Twenty of these are needed a year, four to a quadcopter, to carry the cover above its electronics. Distances run outward from the body's axis along a diagonal, heights from the top of the deck. A 2 mm dowel stands 3 mm out of the deck at 36.5 mm, and an M2 thread lies below the deck at 43.5 mm. The cover's underside is at 41.5 mm, and its M2 screw comes down at 36.5 mm. Propeller tips sweep in to 44.5 mm from the axis, and come as low as 8.6 mm above the deck. A hand steadying the craft may push 5 N sideways on the top of each one.

The blades settle the shape. The column is 7 mm square and ends 40 mm from the axis, which leaves 4.5 mm to the tips. Its foot runs out under the blades to reach the screw, so it is only 5 mm high and leaves 3.6 mm. The screw's head is sunk 2.2 mm for the same reason and stays below the foot's surface.

It is printed in ABS lying on its side. The layers then run up the column and out along the foot, and a sideways push bends it along them: 5 x 29.5 / 32.7 = 4.5 MPa at the lowest cross hole, the column's weakest section. The foot is weaker still. A push outward tips the post over the foot's end against its single screw, and the section through the screw's hole and seat (modulus 12.5 mm³) then bears up to 5 x 41.5 / 12.5 = 17 MPa. Printed ABS stands about 30 MPa along its layers, so it holds, with a factor of 1.8.

The dowel's hole is 2.3 mm, loose enough for a printed bore, and stops the post turning. A 3 mm hole in the top takes a heat-set M2 insert with 2 mm of wall round it. Four 3 mm holes cross the column.

The part in CadQuery (millimetres):

```python
"""Post. X from the middle of the body, Z up from the centre deck."""

import cadquery as cq

DOWEL_AT, SCREW_AT = 36.5, 43.5
DOWEL_D = 2
DOWEL_DEPTH = 4.5
INSERT_D = 3
INSERT_DEPTH = 5.5
M2_CLEAR = 2.4
DECK_REACH = 47
POST_W, POST_H, FOOT_H = 7, 41.5, 5
FOOT_SEAT_D, FOOT_SEAT_DEPTH = 4.4, 2.2  # the foot's screw is sunk, as the blade tips pass over it
POST_HOLES = (12, 19, 26, 33)

inner, outer = DOWEL_AT - POST_W / 2, DOWEL_AT + POST_W / 2
post = (
    cq.Workplane("XZ")
    .polyline([(inner, 0), (DECK_REACH, 0), (DECK_REACH, FOOT_H), (outer, FOOT_H), (outer, POST_H), (inner, POST_H)])
    .close()
    .extrude(POST_W / 2, both=True)
    .edges("|Y")
    .filter(lambda e: abs(e.Center().z - FOOT_H) < 0.01)
    .fillet(1)
    .copyWorkplane(cq.Workplane("XZ", origin=(0, -POST_W / 2, 0)))
    .pushPoints([(DOWEL_AT, z) for z in POST_HOLES])
    .hole(3)
    .copyWorkplane(cq.Workplane("XY", origin=(0, 0, FOOT_H)))
    .pushPoints([(SCREW_AT, 0)])
    .cboreHole(M2_CLEAR, FOOT_SEAT_D, FOOT_SEAT_DEPTH)
    .copyWorkplane(cq.Workplane("XY"))
    .pushPoints([(DOWEL_AT, 0)])
    .circle((DOWEL_D + 0.3) / 2)
    .cutBlind(DOWEL_DEPTH)
    .copyWorkplane(cq.Workplane("XY", origin=(0, 0, POST_H)))
    .pushPoints([(DOWEL_AT, 0)])
    .hole(INSERT_D, INSERT_DEPTH)
)

result = post
```
